Backbone inside the handle of an electronic pipette; 10,000 a year. Datum: pipette axis, y = 0 at the handle's foot.
- Below: a removable head with a tapered spigot, 9.7 mm at y -1 and 9.35 mm at y 17.8. A nut, M13 x 1 and 15.8 mm outside, draws it up over 6 mm of thread.
- Tip loading presses up on the frame's lower end with 80 N.
- Motor: 15 mm across, y 20 to 36.5, 20 N of thrust, 3 mm screw through its axis. The terminal plate, its upper 2 mm, has straight sides in front of the axis, which must keep it from turning.
- On the screw above it, a 5.4 mm square flag, 6.5 mm long, travels 18.5 mm and must not turn.
- Main board: 19 mm wide, its back 4 mm in front of the axis, holes at x ±6.5, y 46 and 93.2.
- Cell behind the axis: 20 x 25 x 6 mm, centred at y 77.4, on a 1 mm pad. Its protection circuit stands out 2 mm more at the lower end, from 4.5 mm behind the axis.
- Cross board at y 96.5, pressed down with 4 N by a knob.
- Ejector rod: 2.5 mm across, slides along the frame with its centre 9.3 mm in front of the axis.
- Two handle shells close round it.

One moulding has to line up spigot, motor and flag, so I make it in glass-filled PBT, which is stiff and takes a moulded thread. The mould opens front to back, with a side core for the spigot's bore.

The bore follows the spigot's taper with 0.05 mm a side. The end face carries the loading push: 80 N over the roughly 33 mm² inside the thread's root is 2.4 MPa. A 15.6 mm flange above the thread seats the nut and passes that push to the shells.

The motor drops into a cradle open to the front, with a wall of 1.1 to 1.4 mm at each end for its thrust. Above it, a channel 5.8 mm wide and 25 mm long keeps the flag from turning, and its ends stop the travel at 18.5 mm. A 1.4 mm deck carries four board bosses in front and the cell behind, with a rib between the cell and the upper screws. A block at the deck's end backs the cross board against the knob.

Two details are there for the mould. Free-standing lower bosses would leave only 0.11 to 0.16 mm to the channel's walls, too little for the steel between them, so a web 4 mm wide fills each gap up to the top of the wall; beside it the steel is at least 1.5 mm thick. And with one draft over its whole depth the channel's outside would widen towards the front, a 0.02 mm undercut in front of the deck, so it narrows by 0.6° both ways from the middle of the deck.

The model, in CadQuery:

```python
"""Frame."""

import math

import cadquery as cq

DRAFT = 0.6
PLAY = 0.1
METER = 15.3
BLOW_OUT = 2.2
SPARE = 0.5
STROKE = METER + BLOW_OUT + 2 * SPARE
CLEAR_D = 2
BOSS_D = 4.2
PUSHROD_TOP = 18.3
SPIGOT_D = (9.7, 9.35)
COLLAR_Y = -1
THREAD_D = 13
NUT_D = 15.8
NUT_TOP = 5
FRAME_WALL = 1.4
FRAME_FLANGE = 1.8
TUBE_D = 12.2
DECK_HALF = 10
DECK_T = 1.4
MOTOR_D = 15
MOTOR_Y = 20
MOTOR_LENGTH = 16.5
LEAD_D = 3
FLAG_SIDE = 5.4
FLAG_GRIP = 3.5
MAGNET = 3
CRADLE_TOP = MOTOR_Y + MOTOR_LENGTH + FRAME_WALL
FLAG_Y, FLAG_LENGTH = CRADLE_TOP + STROKE, FLAG_GRIP + MAGNET
CELL_SIZE = (20, 25, 6)
CELL_Y = 77.4
BOARD_Z = 4
BOARD_Y = (42.5, 95.5)
BOARD_SCREWS = [(x, y) for y in (46, 93.2) for x in (-6.5, 6.5)]
TOP_BOARD_Y = 96.5


def across(y):
    """The plane square to the pipette's axis at y, facing the knob."""
    return cq.Plane(origin=(0, y, 0), xDir=(1, 0, 0), normal=(0, 1, 0))


def span(u0, u1, v0, v1, z, height, taper=DRAFT):
    """A drafted block on a rectangle at z, given by its edges."""
    inset = abs(height) * math.tan(math.radians(taper))
    return (
        cq.Workplane("XY", origin=((u0 + u1) / 2, (v0 + v1) / 2, z))
        .rect(u1 - u0, v1 - v0)
        .workplane(offset=height)
        .rect(u1 - u0 - 2 * inset, v1 - v0 - 2 * inset)
        .loft(ruled=True)
    )


def turned(*profile):
    """The solid of a profile of (radius, y) about the pipette's axis."""
    return cq.Workplane("XY").polyline(profile).close().revolve(360, (0, 0, 0), (0, 1, 0))


def cradle(y, radius, height, length):
    """A U that is open to the front, extruded from y."""
    return (
        cq.Workplane(across(y))
        .moveTo(-radius, -height)
        .lineTo(-radius, 0)
        .threePointArc((0, radius), (radius, 0))
        .lineTo(radius, -height)
        .close()
        .extrude(length)
    )


foot, channel = MOTOR_Y - FRAME_WALL, FLAG_SIDE / 2 + 2 * PLAY

part = turned(
    ((SPIGOT_D[0] + PLAY) / 2, COLLAR_Y),
    (THREAD_D / 2, COLLAR_Y),
    (THREAD_D / 2, NUT_TOP),
    (NUT_D / 2 - 0.1, NUT_TOP),
    (NUT_D / 2 - 0.1, NUT_TOP + FRAME_FLANGE),
    (TUBE_D / 2, NUT_TOP + FRAME_FLANGE),
    (TUBE_D / 2, MOTOR_Y),
    (0, MOTOR_Y),
    (0, foot),
    ((SPIGOT_D[1] + PLAY) / 2, foot),
)
part = part.union(cradle(foot, MOTOR_D / 2 + FRAME_WALL, 2.8, CRADLE_TOP - foot))

deck_y = (CRADLE_TOP - FRAME_WALL, BOARD_Y[1] - 0.6)
deck = (
    cq.Workplane("XY", origin=(0, sum(deck_y) / 2, -DECK_T / 2))
    .rect(2 * DECK_HALF, deck_y[1] - deck_y[0])
    .extrude(DECK_T)
    .edges("|Z")
    .fillet(1)
)
part = part.union(deck)

# backs the cross board under the knob
part = part.union(span(-3, 3, BOARD_Y[1] - 0.8, TOP_BOARD_Y, -DECK_T / 2, BOARD_Z))

# the channel keeps the flag from turning; its outside narrows both ways from the deck, for the mould's halves
for height in (FLAG_SIDE / 2, -FLAG_SIDE / 2 - FRAME_WALL):
    part = part.union(
        span(-channel - FRAME_WALL, channel + FRAME_WALL, CRADLE_TOP - 0.5, FLAG_Y + FLAG_LENGTH + FRAME_WALL,
             0, height)
    )

# webs fill the gaps between channel and lower bosses, too thin for the mould's steel; the channel's cut parts them
boss_x, boss_y = BOARD_SCREWS[1]
web = BOSS_D / 2 - 0.1
part = part.union(span(-boss_x, boss_x, boss_y - web, boss_y + web, 0, FLAG_SIDE / 2))
part = part.cut(span(-channel, channel, CRADLE_TOP, FLAG_Y + FLAG_LENGTH, -channel, 8, -DRAFT))

bed = cradle(MOTOR_Y - 1, MOTOR_D / 2 + 0.03, 7, MOTOR_LENGTH + 2).intersect(
    span(-MOTOR_D, MOTOR_D, MOTOR_Y - 0.2, MOTOR_Y + MOTOR_LENGTH, -MOTOR_D / 2 - 0.1, MOTOR_D, -DRAFT)
)
part = part.cut(bed)

# guards the cell from the screws
guard_y = CELL_Y + CELL_SIZE[1] / 2 + 1
part = part.union(span(-DECK_HALF + 0.5, DECK_HALF - 0.5, guard_y - 0.5, guard_y + 0.5, 0, -3.5, 1))

# the lead screw drops into this slot
slot = (
    cq.Workplane(across(CRADLE_TOP + 1))
    .center(0, -5)
    .slot2D(10 + LEAD_D + 0.4, LEAD_D + 0.4, 90)
    .extrude(PUSHROD_TOP - 0.5 - CRADLE_TOP - 1)
)
part = part.cut(slot)

bosses = cq.Workplane("XY").pushPoints(BOARD_SCREWS).circle(BOSS_D / 2).extrude(BOARD_Z, taper=DRAFT)
holes = cq.Workplane("XY").pushPoints(BOARD_SCREWS).circle(CLEAR_D / 2).extrude(BOARD_Z, both=True)
part = part.union(bosses).cut(holes)

result = part
```
